The hose spigot of a suction pool cleaner turns endlessly in a fixed ASA neck, and this part lies between them. Measured from the neck's end face: the neck is bored 38 mm, narrowing by 0.3 over 12 mm of depth, and is 43 outside. The spigot's journal is 34.5 in diameter at its shoulder and 34.2 at its end, 12 inside the neck; its own bore is 30. Its shoulder, 42.5 across, stands 1.85 outside the face. Suction of up to 0.3 bar pulls the spigot inward, and little air or water may leak past. The joint must turn with well under 0.18 N m, in chlorinated water with fine sand. 40,000 a year.

Low drag without grease, in chlorine, points to HDPE; acetal would run as well but chlorine attacks it. I injection-mould it, with the parting under the flange so that neither running face has a seam.

The sleeve is bored 34.8 mm at its inner end and opens to 35.1 mm, which gives the tapered journal about 0.55 mm on the diameter all along. It drops into the neck with a small gap, and a 1.6 mm flange on the neck's end keeps it from going further in.

At its inner end I add a land, 1.6 mm thick, that reaches in to a 30 mm bore, level with the spigot's. Suction pulls the spigot's end onto it, so the land carries the thrust and seals as well, and no rubber is needed. It also puts the rub at the least radius: 0.03 N/mm2 over a 16 mm radius is 24 N, and with friction of 0.2 the drag is 24 × 0.2 × 16 = 77 N mm, or 0.08 N m. At the shoulder it would be more.

CAD program (build123d, mm):

```python
"""Bearing ring. A flanged bush between the fixed neck and the spigot. Its axis is X; the neck's end face lies at x = 521, and the neck's depth runs from there toward -X. Suction pulls the spigot's end onto the land inside it, where seal and rub lie at the least radius."""

from build123d import *

PLAY = 0.25  # between moulded pieces that move
NECK_R = 21.5
NECK_END_U = 521
NECK_BORE_R = 19
BUSH_T = 1.6
BUSH_L = 12
SPIGOT_BORE_R = 15


def outline(corners, plane=Plane.XZ):
    """A flat face through corners (a, b) or (a, b, radius)."""
    with BuildSketch() as sketch:
        Polygon(*[corner[:2] for corner in corners], align=None)
        for a, b, radius in (corner for corner in corners if len(corner) == 3):
            fillet(sketch.vertices().sort_by_distance((a, b, 0))[0], radius)
    face = sketch.face()
    return plane * (face if face.normal_at().Z > 0 else -face)


def turned(corners, axis=Axis.Z):
    """A round body: corners are (r, z) about Z, or (u, r) about X."""
    with BuildPart() as body:
        revolve(outline(corners), axis)
    return body.part


low, bore = NECK_END_U - BUSH_L, NECK_BORE_R - BUSH_T
with BuildPart() as ring:
    add(turned([(low, bore), (low, SPIGOT_BORE_R), (low - BUSH_T, SPIGOT_BORE_R), (low - BUSH_T, NECK_BORE_R - 0.7), (low - BUSH_T + 0.4, NECK_BORE_R - 0.35), (NECK_END_U, NECK_BORE_R - 0.2),
                (NECK_END_U, NECK_R - PLAY), (NECK_END_U + BUSH_T, NECK_R - PLAY), (NECK_END_U + BUSH_T, bore + 0.5), (NECK_END_U + BUSH_T - 0.4, bore + 0.13)], Axis.X))

result = ring.part
```
